Owners fill the robot's water tank through a round hole in its lid, 14 mm across in a wall 1.5 mm thick. Design the stopper.

The hole lies in a recess 1.5 mm deep. The recess has a radius of 10.3 mm round the hole and stretches to one side, narrowing to a round end 10 mm wide that finishes 24 mm from the hole's centre. The tank slides into the robot under a rim only 0.3 mm above the lid, and then a ceiling 0.5 mm above it, so nothing may stand proud.

A small pump draws water from the tank, and there is no other way in for air. The stopper must stay put when the tank is carried, and come out with a fingernail, wet hands included. It sees tap water and mild cleaner. 100,000 a year.

Silicone suits this: it stays soft, bears cleaner and seals without a separate ring.

The shank is 14.6 mm across for a 14 mm hole, so it is squeezed by 0.3 mm all round. It is hollow below, with a wall of 1.8 mm that gives way as it enters, and its last 1.5 mm taper to find the hole. A flange 19.6 mm across stops it from being pushed through.

Flange and tab are 1.4 mm thick, 0.1 less than the recess is deep, so the tank slides in freely. The tab reaches 17 mm from the centre. That leaves 7 mm of open recess beyond it for a fingernail.

A 1 mm hole through the middle lets air in as the pump draws; without it the tank would pull a vacuum and the flow would fade. The price is a drip if the full tank is turned over.

The part in FreeCAD (millimetres):

```python
"""Fill plug."""

import FreeCAD as App
import Part
from FreeCAD import Vector

FILL_D = 14

r = FILL_D / 2 + 0.3

cap = Part.makeCylinder(r + 2.5, 1.4)

skirt = Part.makeCylinder(r, 2.5, Vector(0, 0, -2.5))
skirt = skirt.fuse(Part.makeCone(r - 0.6, r, 1.5, Vector(0, 0, -4)))
skirt = skirt.cut(Part.makeCylinder(r - 1.8, 4, Vector(0, 0, -4)))

tab = Part.makeBox(17 - r, 7, 1.4, Vector(r, -3.5, 0))
tab = tab.makeFillet(2.5, [e for e in tab.Edges if e.BoundBox.ZLength > 1])

plug = cap.multiFuse([skirt, tab])
plug = plug.cut(Part.makeCylinder(0.5, 3, Vector(0, 0, -1)))  # lets air in as the pump draws water

result = plug.removeSplitter()
Part.show(result)
```
